On a walking robot's leg, a steel sleeve behind a hobby servo acts as the second bearing of the joint, in line with the servo's output. This part anchors it inside the servo's plastic bottom cover. Taking the output axis as datum, the cover's inside runs from 9.3 mm ahead to 29.3 mm behind and is 17.8 mm wide, with a 1.5 mm floor. The case's long screws need 3.6 mm circles kept free, centred 7.6 mm ahead and 27.6 mm behind, 7.2 mm to each side. The sleeve's 4.95 mm spigot comes through the floor on the axis, and an M3 stud runs out through the sleeve to a nut drawn to 0.8 N m from outside. The joint adds up to 20 N of side load. Twelve a year.

Once the cover is on, nobody can hold anything inside it, so the plate must stop the stud from turning by itself. I make it 17.6 mm wide, 0.1 mm short of each wall, and 20 mm long. If the whole 0.8 N m reached it, its corners would press on the walls with about 45 N.

It runs from 5.5 mm ahead of the axis to 14.5 mm behind. Ahead, the case screws stop it; behind, there is room for the length that resists turning and for bonding area on the floor.

The metal is 1.59 mm 6061 sheet, laser-cut, with one drilled 3 mm hole for a clinch stud. The stud presses in flush, and the sheet is soft enough for its ribs to bite. The spigot seats on the metal round the hole, so the nut clamps metal on metal and the plastic floor carries none of the preload.

The part in CadQuery (millimetres):

```python
"""Axle plate. Carries the idler axle's stud inside the servo's cover, whose walls keep it from turning."""

import cadquery as cq

M3_D = 3.0
SHEET_T = 1.59
SERVO_W = 20.2
COVER_WALL = 1.2
AXLE_PLATE_X = (-14.5, 5.5)
AXLE_PLATE_PLAY = 0.2

half = (SERVO_W - AXLE_PLATE_PLAY) / 2 - COVER_WALL
plate = (
    cq.Workplane("XY")
    .center(sum(AXLE_PLATE_X) / 2, 0)
    .rect(AXLE_PLATE_X[1] - AXLE_PLATE_X[0], 2 * half)
    .extrude(SHEET_T)
    .edges("|Z")
    .fillet(1)
    .cut(cq.Workplane("XY").circle(M3_D / 2).extrude(SHEET_T))
)

result = plate
```
